- Closes one end of the wheel well in a towing vehicle's welded chassis, and ties base, deck and sides together. The well has two such ends: 240 pieces a year.
- Datum: floor and vehicle centreline.
- Base plate's top at 32 mm, deck's underside at 180 mm.
- Side plates: 12 mm thick, inner faces 194 mm either side of centre. Each has slots 30.3 mm high and 10.3 mm wide, centred at heights 70 and 150 mm.
- The wall's well side lies 184 mm from the axis of a turning drive module whose wheels sweep 175 mm.
- At the rear end only, a rail is screwed on the side away from the well: two M5 at height 158 mm, 143 and 183 mm left of centre. It carries a 0.52 kg unit.
- A 10 kg battery rests against the rear wall and pushes with up to 45 N in a hard stop without a load in tow.
- Dry indoor use, some dust.

The loads are small, so the welded joints and the thread decide the plate. I laser-cut it from 6 mm S235: an M5 thread then has 6 mm of engagement, more than its diameter, and no nut is needed behind the rail.

The wall is a plain 388 x 148 mm rectangle that fills the space between base, deck and sides. Two tabs on each side edge, 30 mm long, reach 10 mm into the side plates. They set the height before welding and end 2 mm short of the outer face. The slots are wider than the plate, so the tabs lie against one face of the slot and the weld fills the rest.

Only the rear end needs the rail's threads. I drill them in every piece, since one drawing turned half round then serves both ends and the two spare holes do no harm at the front. The wheels pass 9 mm from its face.

CAD program (build123d, mm):

```python
"""Bulkhead. y is the height above the floor; z points away from the well. Drawn at the rear; turned half round, it is the front one."""

from build123d import *

def grid(xs, ys):
    return [(x, y) for y in ys for x in xs]


def both(size):
    return (size, -size)


BASE_Z = 20
BASE_T = 12
FLOOR_Z = BASE_Z + BASE_T
INSIDE = 194
DECK_Z = 180
BULKHEAD_T = 6
TAB_L = 30
TAB_OUT = 10
BULKHEAD_TABS = (70, 150)
RAIL_SCREW = 20
RELEASE_AT = (-163, 158)
HIGH = (Align.CENTER, Align.CENTER, Align.MAX)


def holes(plane, places, d, depth):
    """Holes from a plane against its normal."""
    with Locations(*[plane.location * Pos(p) for p in places]):
        Cylinder(d / 2, depth, align=HIGH, mode=Mode.SUBTRACT)


def tabs(places, *sides):
    """In a sketch: the tabs of a plate that stands between the side plates."""
    with Locations(*grid([s * INSIDE for s in sides or both(1)], places)):
        Rectangle(2 * TAB_OUT, TAB_L)


def side_ears(at, ear):
    return [(at[0] + x, at[1]) for x in both(ear)]


def level(z):
    return Plane.XY.offset(z)


RAIL_SCREWS = side_ears(RELEASE_AT, RAIL_SCREW)

with BuildPart() as bulkhead:
    with BuildSketch():
        with Locations((0, FLOOR_Z)):
            Rectangle(2 * INSIDE, DECK_Z - FLOOR_Z, align=(Align.CENTER, Align.MIN))
        tabs(BULKHEAD_TABS)
    extrude(amount=BULKHEAD_T)
    holes(level(BULKHEAD_T), RAIL_SCREWS, 5, BULKHEAD_T)

result = bulkhead.part
```
